- Links a service door to the frame of an outdoor generator set, stops it at 100° and holds it in wind.
- Datum: the hinge axis, seen from above with the door shut. The frame's pivot is 240 along the door and 129 inward.
- On the door, a second pin slides in a slot that runs 71 inward of the axis. At 100° it meets the slot's end, 106.4 from the hinge. There a notch 16 long branches off outward, and catches the pin when wind pushes the door shut.
- Both pins are 10.05 mm across, sit fast in the stay and turn in their mates. The slotted track is 4 thick, and a friction pad 24 across and 3 thick lies between it and the stay.
- Room in height: 26 mm above the pivot bracket, pin heads of 3 mm included. The door post reaches 22 from the hinge axis.
- A 15 m/s gust pulls or pushes with 0.29 kN. A door that the wind slams open also stops on this part.
- Rain; 400 a year, two a set.

Pivot and slot end fix the length. With the door at 100° they lie 275 and 143 apart in the door's own directions, so the eyes are √(275² + 143²) = 310 apart. On that line the stay stays well clear of the door post, so a straight flat bar will do.

It is 24 wide, the same as the friction pad, which is thus backed all over. Beside each eye 7 mm remains, and 290 N over 14 x 6 = 84 mm² is 3.5 MPa. The load also lies 8 mm off the bar's middle and bends it: 290 x 8 = 2320 N mm over 14 x 6² / 6 = 84 mm³ adds 28 MPa. The 31 MPa in all is a seventh of the steel's yield of 210 MPa. Yield thus comes at about 2 kN, long before the bar would buckle at about 8.6 kN. The reserve is for a slammed door, a shock that is still to be tested.

The 6 mm thickness gives the pins their seat. The track pulls 8 mm below the bar's middle, so the sliding pin tips with 290 x 8 = 2.3 N m.

Stainless 304 needs no paint for the pad to rub off. The outline is laser-cut; the eyes are drilled and reamed to 10 mm in a jig, because a press fit of 0.05 needs a truer hole than a laser's.

The part in CadQuery (millimetres):

```python
"""Door stay. The origin is the frame pivot's eye, on the bar's underside; x runs to the sliding pin's eye, z up."""

import cadquery as cq

STAY_L = 310
STAY_W = 24
STAY_T = 6
STAY_D = 10

length = STAY_L
thickness = STAY_T
eye = STAY_D

stay = (
    cq.Workplane("XY")
    .center(length / 2, 0)
    .slot2D(length + STAY_W, STAY_W)
    .extrude(thickness)
)
holes = (
    cq.Workplane("XY")
    .pushPoints([(0, 0), (length, 0)])
    .circle(eye / 2)
    .extrude(thickness)
)

result = stay.cut(holes)
```
